- Holds a small servo motor in a robot's forearm and lets it slide to tension a toothed belt.
- Datum: the motor axis, with x along the belt; heights from the casting's floor.
- Motor: 40 mm square flange, 4 mm thick, pilot 30 × 2.5 mm, four clearance holes for M3 on a 46 mm circle at 45°. Its body hangs through a window 42 mm square, and its flange is level with the floor.
- Casting: four M3 threads at x ±24.5, y ±9.
- The motor's pulley starts at height 8. The belt runs at y ±13 with its lower edge at 9.5. The casting screws' heads are 5.5 mm wide and 3 mm high.
- Travel: 0.8 mm each way.
- Belt load on the motor: up to 150 N.
- Room: 70 mm across the belt.
- Motor and plate are joined on the bench, before the pulley goes on.
- 200 a year.

The belt passes the screw heads too closely to share their height, and that limits the thickness. With 4.76 mm steel plate the heads end at 7.76 mm, 1.7 mm below the belt's edge. The plate still gives an M3 × 8 motor screw eight turns of thread, so no nuts are needed under the pulley.

The outline is 57 × 42 mm. Across the belt it is no wider than the window, so the plate bears on the two ends, 7.5 mm each, where the casting screws are.

The slots run along the belt and give 0.8 mm either way. The screws' play adds 0.2 mm, and there the motor's flange just meets the window's edge. Closed slots would leave strips of only 1.5 mm at the plate's ends, so I let them run out through the edge.

Friction under four M3 screws holds several times the 150 N. The plate is laser cut, tapped in a jig and zinc plated.

The model, in build123d:

```python
"""Small motor plate."""

import math
from collections import namedtuple
from build123d import *

PITCH = {3: 0.5, 4: 0.7, 5: 0.8, 6: 1, 8: 1.25, 10: 1.5, 12: 1.75, 32: 1.5}
CORE = {3: 2.5, 4: 3.3, 5: 4.2, 6: 5, 8: 6.8, 10: 8.5, 12: 10.2, 32: 30.5}
CLEAR = {3: 3.4, 4: 4.5, 5: 5.5, 6: 6.6, 8: 9, 10: 11}
PLATE = 4.76
Servo = namedtuple("Servo", "watts torque amps square length pilot pcd screw shaft shaft_l sockets")
SERVO_600 = Servo(600, 1.9, 3.6, 60, 112, 50, 70, 4, 14, 26, None)
SERVO_500 = Servo(500, 1.6, 3.1, 60, 98, 50, 70, 4, 14, 26, 26)
SERVO_400 = Servo(400, 1.27, 2.5, 60, 92, 50, 70, 4, 14, 26, 64)
SERVO_130 = Servo(130, 0.42, 0.9, 40, 76, 30, 46, 3, 8, 18, 42)
LARGE_SLOTS = (4, [(35.5, 9), (-35.5, 9), (-35.5, -9), (35.5, -9)])
MOTOR_PLATES = {"J1": LARGE_SLOTS, "J2": LARGE_SLOTS, "J3": LARGE_SLOTS, "J4": (3, [(-24, 11), (-24, -9), (-9, -24), (11, -24)]), "J5": (3, [(24.5, 9), (-24.5, 9), (-24.5, -9), (24.5, -9)])}
MOTOR_PLATE_D, SMALL_PLATE = 83, (57, 42, 6)
J4_PLATE = [(-14, -14, 14), (14, -22, 6), (14, 15, 6), (-22, 15, 6)]  # the centres and radii of its corners
LEAD = 0.5  # lead-in of bores and spigots
CUT = Mode.SUBTRACT


def polar(radius, angle, at=(0, 0)):
    return at[0] + radius * math.cos(math.radians(angle)), at[1] + radius * math.sin(math.radians(angle))


def circle_of(diameter, count, start=0, at=(0, 0)):
    return [polar(diameter / 2, start + 360 * k / count, at) for k in range(count)]


def corners(x, y, at=(0, 0)):
    return [(at[0] + i * x / 2, at[1] + j * y / 2) for i, j in ((-1, -1), (1, -1), (1, 1), (-1, 1))]


def heading(a, b):
    return math.degrees(math.atan2(b[1] - a[1], b[0] - a[0]))


def outline(points):
    """The sketch through corners (x, y) or (x, y, radius), counter-clockwise."""
    face = Face(Wire.make_polygon([p[:2] for p in points]))
    for x, y, radius in (p for p in points if len(p) == 3):
        face = face.fillet_2d(radius, [face.vertices().sort_by_distance((x, y, 0))[0]])
    return face


def panel(width, height, radius, at=(0, 0)):
    return outline([(*p, radius) for p in corners(width, height, at)])


def prism(sketch, low, high, plane=Plane.XY):
    return Solid.extrude(plane.offset(low) * sketch, plane.z_dir * (high - low))


def rod(diameter, low, high, at=(0, 0), plane=Plane.XY):
    return plane * Solid.make_cylinder(diameter / 2, high - low, Plane((*at, low)))


def turned(profile, plane=Plane.XY):
    """A profile of (diameter, z) or (diameter, z, radius) corners, revolved."""
    return plane * Solid.revolve(Plane.XZ * outline([(p[0] / 2, *p[1:]) for p in profile]), 360, Axis.Z)


Bore = namedtuple("Bore", "name d top bottom at cored fit", defaults=((0, 0), False, False))  # a fit has a lead-in
Pocket = namedtuple("Pocket", "name circles top bottom cored", defaults=(False,))  # round its circles (x, y, r), counter-clockwise
Drilled = namedtuple("Drilled", "name points d top bottom")
Sunk = namedtuple("Sunk", "name points d top bottom")  # flat-bottomed
Countersunk = namedtuple("Countersunk", "name points d top bottom mouth")
Reamed = namedtuple("Reamed", "name points d top bottom")
Tapped = namedtuple("Tapped", "name points m top depth")
Backface = namedtuple("Backface", "name d z through")  # a seat for screw heads behind a bore
Spigot = namedtuple("Spigot", "name d top bottom clear root")
REAM_STOCK, BACKFACE_W = 0.2, 4


def belt_line(circles):
    """Where a line round the circles meets and leaves each of them, as angles."""
    leave = [heading(a, b) - math.degrees(math.acos((a[2] - b[2]) / math.dist(a[:2], b[:2]))) for a, b in zip(circles, circles[1:] + circles[:1])]
    return [(meet, meet + (out - meet) % 360) for meet, out in zip(leave[-1:] + leave[:-1], leave)]


def hull(circles):
    arcs = [[polar(c[2], t, c) for t in (a, (a + b) / 2, b)] for c, (a, b) in zip(circles, belt_line(circles))]
    return Face(Wire([e for a, b in zip(arcs, arcs[1:] + arcs[:1]) for e in (Edge.make_three_point_arc(*a), Edge.make_line(a[2], b[0]))]))


def tap_drill_depth(hole):
    return hole.depth + 1.5 * PITCH[hole.m] + 0.25


def drill_point(d):
    return d / 2 / math.tan(math.radians(59))


def removed(f):
    """The solids that a feature takes away."""
    drilled = lambda d, z: [(0, z - drill_point(d)), (d, z)]
    match f:
        case Bore():
            mouth = [(f.d, f.top - LEAD), (f.d + 2 * LEAD, f.top)] if f.fit else [(f.d, f.top)]
            return [Pos(f.at) * turned([(0, f.bottom), (f.d, f.bottom), *mouth, (0, f.top)])]
        case Pocket():
            return [prism(hull(f.circles), f.bottom, f.top)]
        case Backface():
            return [rod(f.d, f.z - BACKFACE_W, f.z)]
        case Spigot():
            return [turned([(f.d, f.bottom, f.root), (f.clear, f.bottom), (f.clear, f.top), (f.d - 4 * LEAD, f.top), (f.d, f.top - 2 * LEAD)])]
        case Drilled():
            hole = turned([*drilled(f.d, f.bottom), (f.d, f.top), (0, f.top)])
        case Countersunk():
            hole = turned([*drilled(f.d, f.bottom), (f.d, f.top - (f.mouth - f.d) / 2), (f.mouth, f.top), (0, f.top)])
        case Sunk():
            hole = rod(f.d, f.bottom, f.top)
        case Reamed():
            hole = turned([*drilled(f.d - REAM_STOCK, f.bottom - 0.6), (f.d - REAM_STOCK, f.bottom), (f.d, f.bottom), (f.d, f.top), (0, f.top)])
        case Tapped():
            hole = turned([*drilled(CORE[f.m], f.top - tap_drill_depth(f)), (CORE[f.m], f.top - f.depth), (f.m, f.top - f.depth), (f.m, f.top), (0, f.top)])
    return [Pos(p) * hole for p in f.points]


def machine(faces):
    """Cuts the features of each face, one after the other, from the part being built."""
    for plane, features in faces.values():
        for feature in features:
            add([plane * solid for solid in removed(feature)], mode=CUT)


def bolts(pattern, at=(0, 0)):
    """The places of a bolt circle (diameter, count, screw)."""
    return circle_of(pattern[0], pattern[1], 180 / pattern[1], at)


def through(m, thickness):
    """How deep a tap runs to cut a full thread through a wall."""
    return thickness + 2 * PITCH[m] + 0.2


def motor_plate_faces(servo):
    return {"face": (Plane.XY, [Tapped("motor screws", bolts((servo.pcd, 4)), servo.screw, PLATE, through(servo.screw, PLATE))])}


def motor_plate_flat(joint, along):
    """The slots run along the belt, so that the motor slides to tension it."""
    servo, (screw, slots) = SERVOS[joint], MOTOR_PLATES[joint]
    with BuildSketch() as flat:
        if servo.square == 60:
            Circle(MOTOR_PLATE_D / 2)
            Rectangle(MOTOR_PLATE_D + 2, servo.square - 1, mode=Mode.INTERSECT)
        else:
            add(hull(J4_PLATE) if joint == "J4" else panel(*SMALL_PLATE))
        Circle(servo.pilot / 2 + 0.15, mode=CUT)
        for at in slots:
            reach = Vector(at).dot(Vector(polar(1, along)))  # a slot that points at the edge runs out through it
            add(hull([(*polar(side * (9 if side * reach > servo.square / 2 else 0.8), along, at), CLEAR[screw] / 2) for side in (-1, 1)]), mode=CUT)
    return flat.sketch


SERVOS = {"J1": SERVO_500, "J2": SERVO_600, "J3": SERVO_400, "J4": SERVO_130, "J5": SERVO_130, "J6": SERVO_130, "Table": SERVO_400}
flat = motor_plate_flat("J5", 0)
thickness = PLATE
faces = motor_plate_faces(SERVO_130)

with BuildPart() as piece:
    extrude(flat, thickness)
    machine(faces or {})

result = piece.part
```
